When a drone's arm is folded for transport, it hangs straight down, and the mouth of its hollow outer half faces up, open to rain. This part shuts the mouth and anchors the cable conduit there, so that the conduit slides only in the inner half as the arm folds. The mouth is a 34 mm bore, 10 mm deep from the joint's face to the end of the tube behind it; its first millimetre is chamfered. The conduit is corrugated nylon, 13 mm across, and its centre lies 10 mm below the bore's axis. It is already threaded, with its cables, when this part goes in. A 3 mm hole near the tube's far end, which is the low end when the arm is folded, drains the tube. Six arms on each of 120 drones make 720 a year.

A soft disc can do both jobs, but it needs a bead of sealant to keep out rain. I cut it from 4 mm EPDM sheet, thin enough to sit at the bottom of the 10 mm bore, clear of the chamfer and the joint's face. It is bonded in place.

The disc is 34.6 mm across, so the bore squeezes it by 0.3 mm all round, and that squeeze also tightens the 13 mm hole on the conduit.

The conduit runs so low that only 0.8 mm of rubber would remain under it, and that skin would tear. I open the hole downward with a 9 mm slot instead. The disc can then be pushed over the threaded conduit from the side, and the slot is narrower than the conduit, so it can't slip out. The price is a gap of 0.5 to 1.7 mm below the conduit: the bung is not watertight. On a folded arm it lies level, so rain that gathers on it runs through the gap into the tube, and leaves by the drain at the far end, which must be kept clear. So the disc as drawn anchors the conduit, but doesn't shut the mouth to rain. Once it is bonded in, the gap must be filled with flexible sealant from the joint's face.

The part in CadQuery (millimetres):

```python
"""Tube bung. Shuts the tube's mouth and anchors the conduit that crosses the fold.

Drawn lying flat: Z runs along the bore's axis, and -Y is down when the arm is raised, so CONDUIT_Z is measured along Y.
"""

import cadquery as cq

CONDUIT_D = 13
CONDUIT_Z = -10
BUNG_T = 4
BUNG_SQUEEZE = 0.3
SLEEVE_WAY = 34

mouth = (
    cq.Workplane("XY")
    .moveTo(0, CONDUIT_Z - CONDUIT_D / 2)
    .rect(CONDUIT_D - 4, CONDUIT_D)
    .extrude(BUNG_T)
)

bung = (
    cq.Workplane("XY")
    .circle(SLEEVE_WAY / 2 + BUNG_SQUEEZE)
    .moveTo(0, CONDUIT_Z)
    .circle(CONDUIT_D / 2)
    .extrude(BUNG_T)
    .cut(mouth)
)

result = bung
```
